This body carries the spindle, worm and air brake of a CNC rotary table. In mm: x toward the motor from the spindle axis, y back from the faceplate's front, z above the machine table.
- Spindle axis: z 110. A bearing 100 across, y 48 to 61, and an 86 wheel enter together from the front; a clamping ring's 120 spigot follows.
- Worm axis: y 83, z 55. Sleeve 50 at x −64 to −36, needle bearing 26 at x 28, seal 35 at x 46.5, motor plate at x 108 with the home sensor behind it.
- Brake face: y 111.5. O-ringed parts of 134, 135.5 and 137 follow from behind; a vent at y 130.5 and air ports at y 140, 7 bar.
- 0.5 litre of oil inside, coolant outside.
- Two 18 keys; an M12 stud in front.
- 9.7 kN push, 410 N m tipping, 140 N m braking.
- Under 220 tall; 1,000 a year.

The oil room round wheel and worm is wider than the 90 mm bore that leads to it, and a welded body would need many plates to enclose it. I therefore sand cast the housing in GJL-300, with 1° draft. One core forms the room and leaves through a 50 mm hole in the base, plugged afterwards. A second core makes a 30 mm deep pocket for the home sensor. The iron also serves as the brake's friction face.

From the front the bores step from 120 to 100 to 90 mm, so bearing and wheel go in as one unit. The shoulder behind the bearing takes the push: 9,700 N on about 1,300 mm² is 7.5 MPa.

From the back, the 137 and 135.5 mm bores step down at y 137.8 and 127, so no O-ring rubs over a port's edge on its way in.

The foot is 19.5 mm high under the nut, and its 16 mm slot is open in front, so the table slides on to the stud.

The part in CadQuery (millimetres):

```python
"""Housing."""

import cadquery as cq
import math


class Thread:
    def __init__(self, d, pitch, drill):
        self.d, self.pitch, self.drill = d, pitch, drill


class Holes:
    def __init__(self, at, size, mouth, end, kind="drill"):
        self.at, self.size, self.mouth, self.end, self.kind = at, size, mouth, end, kind


M3, M4, M5 = Thread(3, 0.5, 2.5), Thread(4, 0.7, 3.3), Thread(5, 0.8, 4.2)
M6 = Thread(6, 1, 5)
M10 = Thread(10, 1.5, 8.5)
M8X1 = Thread(8, 1, 7)
M20X15 = Thread(20, 1.5, 18.5)
G18, G14 = Thread(9.73, 0.907, 8.8), Thread(13.16, 1.337, 11.8)  # ISO 228 pipe threads
G38, G12 = Thread(16.66, 1.337, 15.5), Thread(20.96, 1.814, 19)
RUN_OUT = 3  # pitches of drilled hole under a blind thread


def polar(r, angle):
    return r * math.cos(math.radians(angle)), r * math.sin(math.radians(angle))


def circle(d, count, start=0):
    return [polar(d / 2, start + 360 * k / count) for k in range(count)]


def corners(x, y, width, height):
    return [(x + i * width / 2, y + j * height / 2) for i, j in ((-1, -1), (1, -1), (1, 1), (-1, 1))]


PRESS = 0.03
LOOSE = 0.4
PULL_UP = 0.3  # gap under a flange that clamps something else
LEAD_IN = 0.8
STATIC = 2
CENTRE_H, HEIGHT, LEFT_X, RIGHT_X = 110, 192.5, -89, 108
FOOT_Y, FACE_Y, BACK_Y = 13, 32, 155
SLOPE, SLOPE_R, HEEL_R, EDGE_R, ROOT_R = 48, 20, 6, 3, 5
FOOT_H, RIB_X, RECESS_R = 20, 90, 22
WORM_Y, WORM_Z = 83, 55
DRAFT, STOCK = 1, 3.5  # the walls lean both ways from a parting through the worm's axis
BOLT_SLOT, BOLT_Y = 16, 20  # for an M12 stud in a DIN 508 T-nut M12 x 18
NUT_ROOM_W, NUT_ROOM_Z, NUT_ROOM_DEPTH, NUT_ROOM_R = 50, (19.5, 36), 12, 5
LEDGE_W, LEDGE_Z = 40, (11, 29)  # pocket at the back for the second holding-down clamp
CLAMP_GROOVE_Y, CLAMP_GROOVE_W, CLAMP_GROOVE_DEPTH, CLAMP_GROOVE_END = 121, 13, 7, 58
KEY_W = 18
KEY_SUNK = 5
KEY_Y = (38, 135)
WHEEL_BORE = 90
CHAMBER_Y = (68, 101)  # cored oil room
CHAMBER = [(-30, 20), (23, 20), (23, 76), (44, 76), (52, 85), (69, 85), (69, 101), (40, 101), (40, 119), (69, 119), (69, 158), (51, 176),
           (-29, 176), (-68, 137), (-68, 95), (-30, 95)]  # the left wall keeps the worm cover's top screw hole blind
SUMP = [((-52, 96), (48.5, 127), (9, 26)), ((-34, 44), (48.5, 127), (9, 37)), ((-30, 23), (53, CHAMBER_Y[1]), (9, 54))]  # x, y, z of its steps
CLEAN_OUT_X = 60
CLEAN_OUT_D = 50
POCKET_X, POCKET_Y, POCKET_Z = 78, (46, 120), (92, 178)  # cored, behind the motor plate
CORE_R = 6
FRONT = cq.Plane((0, FACE_Y, CENTRE_H), (1, 0, 0), (0, -1, 0))
BACK = cq.Plane((0, BACK_Y, CENTRE_H), (1, 0, 0), (0, 1, 0))
LEFT = cq.Plane((LEFT_X, WORM_Y, WORM_Z), (0, -1, 0), (-1, 0, 0))
RIGHT = cq.Plane((RIGHT_X, 0, 0), (0, 1, 0), (1, 0, 0))
DRIVE = cq.Plane((RIGHT_X, WORM_Y, WORM_Z), (0, 1, 0), (1, 0, 0))
TOP = cq.Plane((0, 0, HEIGHT), (1, 0, 0), (0, 0, 1))
BASE = cq.Plane((0, 0, 0), (-1, 0, 0), (0, 0, -1))
SLANT = cq.Plane((LEFT_X + SLOPE / 2, 0, HEIGHT - SLOPE / 2), (1, 0, 1), (-1, 0, 1))
BEARING_OD = 100
BEARING_W = 13
BEARING_Y = 48
PIN_D = 6
PIN_HOLE = 8
WORM_SEAL = (20, 35, 7)
SEAL_SUNK = 0.5
RING_Y = 30
RING_D = 145
RING_T = 9
RING_SPIGOT_D = 120
RING_SPIGOT_END = 17
RING_SCREWS = circle(130, 6)
RETAINER_Y = BEARING_Y + BEARING_W
NEEDLE_OD = 26
SLEEVE_X = -70
SLEEVE_D = 50
SLEEVE_FLANGE_T = 6
ADJUST = 4
PULL_SCREWS = circle(60, 3, 90)
WORM_ROOM_D, WORM_ROOM_END, COUPLING_ROOM_D, COUPLING_ROOM_X = 38, 26, 48, 54
LID_D = 94
LID_T = 4.5
LID_SUNK = 0.2
LID_SPIGOT_D = 70
LID_SCREWS = circle(82, 4)
PLUG_AT = (66, -69.5)
PLUG_D = 27
PLUG_HEAD = 4
PLUG_GLAND_D = 24
PANEL_AT, PANEL_W, PANEL_H, PANEL_T, PANEL_R, PANEL_SUNK = (19, 83), 70, 52, 3, 5, 0.2
PANEL_SCREWS, PANEL_SEAT = corners(0, 0, 60, 42), (PANEL_W + 1, PANEL_H + 1, PANEL_R + 0.5)
WINDOW_AT, WINDOW_D, WINDOW_GLAND_D = (19, 86), 32, 41  # over the home dog
POINTER_R = 82
POINTER_ANGLE = 45
BRAKE_Y = 111.5
BRAKE_BORE, VENT_BORE, REAR_SPIGOT_D = 134, 135.5, 137  # stepped, so that no O-ring touches a port on its way in
STEP_Y, STEP_LEAD_IN = (127, 137.8), 0.6
STOP_Y = 140
SPRINGS, SPRING_CIRCLE, PIN_START = 10, 116, -18
SPRING_D = 7
SPRING_POCKET = 6.5
SPRING_AT, PIN_AT = circle(SPRING_CIRCLE, SPRINGS), circle(SPRING_CIRCLE, 2, PIN_START)
REAR_Y = 118.8
REAR_D = 157
GUIDE_L = STOP_Y - REAR_Y
REAR_FLANGE = GUIDE_L + 7.5
REAR_SCREWS = circle(146, 12)
PLATE_SCREWS = [(35, 28), (35, 100), (35, 170), (137, 28), (137, 72), (137, 151)]
PLATE_PINS = [(35, 50), (137, 50)]
SUPPLY_AT, BRAKE_AT, SWITCH_AT, VENT_AT = (STOP_Y, 168), (STOP_Y, 124), (STOP_Y, 96), (130.5, 139)
BREATHER_AT = (75, 150)
SENSOR_AT = (99, CENTRE_H)
SENSOR_SEAT = 70
RING_FLOOR = FACE_Y - RING_Y - RING_T - PULL_UP
BRAKE_FLOOR, REAR_FLOOR = BRAKE_Y - BACK_Y, REAR_Y + REAR_FLANGE - PULL_UP - BACK_Y
LID_FLOOR, SLEEVE_FLOOR = -LID_SUNK - LID_T, LEFT_X - SLEEVE_X - SLEEVE_FLANGE_T - ADJUST
PANEL_FLOOR, COUPLING_FLOOR = -PANEL_SUNK - PANEL_T, COUPLING_ROOM_X - RIGHT_X
FRONT_BORES = [(RING_D + LOOSE, RING_FLOOR), (RING_SPIGOT_D, FACE_Y - RING_Y - RING_SPIGOT_END - 0.5),
               (BEARING_OD, FACE_Y - RETAINER_Y), (WHEEL_BORE, FACE_Y - BRAKE_Y - 1)]
BACK_BORES = [(REAR_D + LOOSE, REAR_FLOOR), (REAR_SPIGOT_D, STEP_Y[1] - BACK_Y), (VENT_BORE, STEP_Y[0] - BACK_Y), (BRAKE_BORE, BRAKE_FLOOR)]
LEFT_BORES = [(LID_D + LOOSE, LID_FLOOR), (LID_SPIGOT_D, SLEEVE_FLOOR), (SLEEVE_D, LEFT_X - CHAMBER[0][0] - 1),
              (WORM_ROOM_D, LEFT_X - WORM_ROOM_END), (NEEDLE_OD - PRESS, LEFT_X - COUPLING_ROOM_X + WORM_SEAL[2] - 1)]
RIGHT_BORES = [(COUPLING_ROOM_D, COUPLING_FLOOR), (WORM_SEAL[1], COUPLING_FLOOR - WORM_SEAL[2] - SEAL_SUNK)]
STEP_MOUTHS = [(d, z - BACK_Y) for d, z in zip((BRAKE_BORE, VENT_BORE), STEP_Y)]
DRIVE_MOUTHS = [(WORM_SEAL[1], COUPLING_FLOOR), (NEEDLE_OD - PRESS, RIGHT_BORES[1][1])]
GLASS_AT, GLASS_SEAT, DRAIN_AT, DRAIN_SEAT = (3, 64), -8, (-56, -26), -3
FILLER_AT, FILLER_SEAT = (2, 69), -5.5
INLET_AT, TOP_PORT_AT, EYE_AT = (91, CENTRE_H - SUPPLY_AT[1]), (75, 144), (65, 93)
REAR_DRAINS = [(-42, 96), (-29, CENTRE_H - WORM_Z - DRAIN_AT[1])]  # the second joins the side drain to the sump
FRONT_HOLES = [Holes(RING_SCREWS, M5, RING_FLOOR, RING_FLOOR - 10.5), Holes([PLUG_AT], PLUG_D + 0.5, 0, -PLUG_HEAD, "flat"),
               Holes([PLUG_AT], PLUG_GLAND_D, -PLUG_HEAD, -PLUG_HEAD - STATIC, "flat"), Holes([PLUG_AT], M20X15, -PLUG_HEAD, -19),
               Holes([PLUG_AT], M20X15.drill, -PLUG_HEAD, -44, "flat"), Holes([polar(POINTER_R, POINTER_ANGLE)], M5, 0, -9)]
BACK_HOLES = [Holes(REAR_SCREWS, M4, REAR_FLOOR, REAR_FLOOR - 10.5), Holes(SPRING_AT, SPRING_D + 0.5, BRAKE_FLOOR, BRAKE_FLOOR - SPRING_POCKET, "flat"),
              Holes(PIN_AT, PIN_D, BRAKE_FLOOR, BRAKE_FLOOR - PIN_HOLE, "ream"), Holes([INLET_AT], G14, 0, -12.5),
              Holes(REAR_DRAINS, G18, 0, -10.5), Holes(REAR_DRAINS, G18.drill, 0, -34)]
LEFT_HOLES = [Holes(LID_SCREWS, M4, LID_FLOOR, LID_FLOOR - 9), Holes(PULL_SCREWS, M5, SLEEVE_FLOOR, SLEEVE_FLOOR - 16),
              Holes([GLASS_AT], 32, 0, GLASS_SEAT, "flat"), Holes([GLASS_AT], G12, GLASS_SEAT, -19),
              Holes([DRAIN_AT], 15, 0, DRAIN_SEAT, "flat"), Holes([DRAIN_AT], G18, DRAIN_SEAT, -14), Holes([DRAIN_AT], 7, DRAIN_SEAT, LEFT_X - REAR_DRAINS[1][0]),
              Holes([(-38, -41), (-67, -41)], 2.5, 0, -6)]
RIGHT_HOLES = [Holes(PLATE_SCREWS, M6, 0, -14), Holes(PLATE_PINS, PIN_D, 0, -PIN_HOLE, "ream"), Holes([SUPPLY_AT, BRAKE_AT, SWITCH_AT], G18, 0, -8.5),
               Holes([SUPPLY_AT], 4, 0, TOP_PORT_AT[0] - RIGHT_X), Holes([BRAKE_AT, SWITCH_AT, VENT_AT], 4, 0, -48),
               Holes([SENSOR_AT], 20, POCKET_X - RIGHT_X, SENSOR_SEAT - RIGHT_X, "flat"),
               Holes([SENSOR_AT], M8X1, SENSOR_SEAT - RIGHT_X, WHEEL_BORE / 2 - RIGHT_X - 1, "through"),
               Holes([BREATHER_AT], G18, POCKET_X - RIGHT_X, POCKET_X - RIGHT_X - 10, "through")]
TOP_HOLES = [Holes([(PANEL_AT[0] + x, PANEL_AT[1] + y) for x, y in PANEL_SCREWS], M3, PANEL_FLOOR, PANEL_FLOOR - 6),
             Holes([WINDOW_AT], WINDOW_D, PANEL_FLOOR, -24, "flat"), Holes([WINDOW_AT], WINDOW_GLAND_D, PANEL_FLOOR, PANEL_FLOOR - STATIC, "flat"),
             Holes([EYE_AT], M10, 0, -18), Holes([TOP_PORT_AT], G14, 0, -14), Holes([TOP_PORT_AT], G14.drill, 0, -27)]
SLANT_HOLES = [Holes([FILLER_AT], 25, 0, FILLER_SEAT, "flat"), Holes([FILLER_AT], G38, FILLER_SEAT, -19),
               Holes([FILLER_AT], G38.drill, FILLER_SEAT, -32, "flat"), Holes(corners(-4.5, 116, 31, 58), 2.5, 0, -6)]
BASE_HOLES = [Holes([(0, KEY_Y[0])], M6, -KEY_SUNK, -NUT_ROOM_Z[0] - 2), Holes([(0, KEY_Y[1])], M6, -KEY_SUNK, -16)]


def rod(face, at, d, z0, z1):
    return cq.Workplane(face).workplane(offset=z0).pushPoints(at).circle(d / 2).extrude(z1 - z0)


def drill(body, rows, face):
    for row in rows:
        if isinstance(row.size, Thread):
            body = body.cut(rod(face, row.at, row.size.d, row.mouth, row.end))
            if row.kind != "through":
                body = body.cut(rod(face, row.at, row.size.drill, row.end, row.end - RUN_OUT * row.size.pitch))
        else:
            body = body.cut(rod(face, row.at, row.size, row.mouth, row.end))
    return body


def rims(body, *places, face):
    """The round edges at each (diameter, z)."""
    return [e for e in body.edges("%CIRCLE").vals() for d, z in places
            if abs(2 * e.radius() - d) < 0.15 and abs(face.toLocalCoords(e.Center()).z - z) < 0.01]


def rounded(width, height, r):
    return cq.Sketch().rect(width, height).vertices().fillet(r)


def is_front_edge(e):
    c = e.Center()
    outer = c.x < LEFT_X + SLOPE + 5 or c.z > HEIGHT - 3
    inner = c.y < FOOT_Y + 0.1 and c.x < RIB_X + 2 and c.z > FOOT_H - 2
    return c.y < FACE_Y + 0.1 and (outer or inner)


def housing_casting():
    points = [(LEFT_X, -STOCK), (RIGHT_X + STOCK, -STOCK), (RIGHT_X + STOCK, HEIGHT), (LEFT_X + SLOPE, HEIGHT), (LEFT_X, HEIGHT - SLOPE)]
    outline = (
        cq.Sketch()
        .polygon([*points, points[0]])
        .vertices(cq.selectors.BoxSelector((LEFT_X - 1, CENTRE_H, -1), (0, HEIGHT + 1, 1)))
        .fillet(SLOPE_R)
        .reset()
        .vertices("<X and <Y")
        .fillet(HEEL_R)
        .reset()
    )
    parting = cq.Workplane("XZ", origin=(0, WORM_Y, 0)).placeSketch(outline)
    rear = parting.extrude(BACK_Y + STOCK - WORM_Y, taper=DRAFT).mirror("XZ", (0, WORM_Y, 0))
    casting = parting.extrude(WORM_Y - FOOT_Y, taper=DRAFT).union(rear)
    recess = (  # the recess leaves the foot and the side rib
        cq.Workplane("XZ", origin=(RIB_X - HEIGHT, FACE_Y, FOOT_H + HEIGHT))
        .placeSketch(rounded(2 * HEIGHT, 2 * HEIGHT, RECESS_R))
        .extrude(FACE_Y, taper=-2 * DRAFT)
    )
    casting = casting.cut(recess)
    casting = (
        casting.faces("|Y").faces(">Y[1]").edges()
        .filter(lambda e: e.Center().x > RIB_X - RECESS_R or e.Center().z < FOOT_H + 1)
        .fillet(ROOT_R)
    )
    return casting.edges().filter(is_front_edge).fillet(EDGE_R)


def oil_core():
    core = (
        cq.Workplane("XZ", origin=(0, CHAMBER_Y[1], 0))
        .placeSketch(cq.Sketch().polygon([*CHAMBER, CHAMBER[0]]).vertices().fillet(CORE_R))
        .extrude(CHAMBER_Y[1] - CHAMBER_Y[0])
        .faces("|Y").edges().fillet(EDGE_R)
    )
    for (x0, x1), (y0, y1), (z0, z1) in SUMP:
        pan = cq.Workplane(origin=(x0, y0, z0)).box(x1 - x0, y1 - y0, z1 - z0, centered=False)
        core = core.union(pan.edges().fillet(EDGE_R))
    return core


def pocket_core():
    return (
        cq.Workplane(origin=(POCKET_X, POCKET_Y[0], POCKET_Z[0]))
        .box(RIGHT_X - POCKET_X, POCKET_Y[1] - POCKET_Y[0], POCKET_Z[1] - POCKET_Z[0], centered=False)
        .edges("not >X").fillet(CORE_R)
    )


# the base, the back and the right side are machined flat
machined = cq.Workplane(origin=(LEFT_X - 1, 0, 0)).box(RIGHT_X - LEFT_X + 1, BACK_Y, HEIGHT + 1, centered=False)
housing = housing_casting().intersect(machined).cut(oil_core()).cut(pocket_core())

for face, steps in ((FRONT, FRONT_BORES), (BACK, BACK_BORES), (LEFT, LEFT_BORES), (DRIVE, RIGHT_BORES)):
    for d, floor in steps:
        housing = housing.cut(rod(face, [(0, 0)], d, 0, floor))
for face, d, z in ((FRONT, RING_SPIGOT_D, RING_FLOOR), (BACK, REAR_SPIGOT_D, REAR_FLOOR), (LEFT, LID_SPIGOT_D, LID_FLOOR)):
    housing = housing.newObject(rims(housing, (d, z), face=face)).chamfer(LEAD_IN)
mouths = rims(housing, *DRIVE_MOUTHS, face=DRIVE) + rims(housing, *STEP_MOUTHS, face=BACK)
housing = housing.newObject(mouths).chamfer(STEP_LEAD_IN)

housing = housing.cut(cq.Workplane(origin=(CLEAN_OUT_X, WORM_Y, 0)).circle(CLEAN_OUT_D / 2).extrude(SUMP[0][2][0] + 1))
housing = housing.cut(  # room for the holding-down nut
    cq.Workplane("XZ", origin=(0, FACE_Y + NUT_ROOM_DEPTH, sum(NUT_ROOM_Z) / 2))
    .placeSketch(rounded(NUT_ROOM_W, NUT_ROOM_Z[1] - NUT_ROOM_Z[0], NUT_ROOM_R))
    .extrude(FACE_Y + NUT_ROOM_DEPTH)
)
housing = housing.cut(
    cq.Workplane("XZ", origin=(0, BACK_Y, sum(LEDGE_Z) / 2))
    .placeSketch(rounded(LEDGE_W, LEDGE_Z[1] - LEDGE_Z[0], NUT_ROOM_R))
    .extrude(NUT_ROOM_DEPTH)
)
housing = housing.cut(cq.Workplane().slot2D(2 * BOLT_Y + BOLT_SLOT, BOLT_SLOT, 90).extrude(FOOT_H + ROOT_R))  # bolt slot
housing = housing.cut(cq.Workplane().box(KEY_W, 2 * BACK_Y, 2 * KEY_SUNK))  # keyway
housing = housing.cut(  # groove for clamps; on its back the table takes air at the top, and the motor cover overhangs the machine's table
    cq.Workplane(origin=(LEFT_X, CLAMP_GROOVE_Y, HEIGHT))
    .slot2D(2 * (CLAMP_GROOVE_END - LEFT_X) + CLAMP_GROOVE_W, CLAMP_GROOVE_W)
    .extrude(-CLAMP_GROOVE_DEPTH)
)
housing = housing.cut(
    cq.Workplane(origin=(*PANEL_AT, HEIGHT)).placeSketch(rounded(*PANEL_SEAT)).extrude(PANEL_FLOOR)
)
for face, rows in ((FRONT, FRONT_HOLES), (BACK, BACK_HOLES), (LEFT, LEFT_HOLES), (RIGHT, RIGHT_HOLES),
                   (TOP, TOP_HOLES), (SLANT, SLANT_HOLES), (BASE, BASE_HOLES)):
    housing = drill(housing, rows, face)

result = housing
```
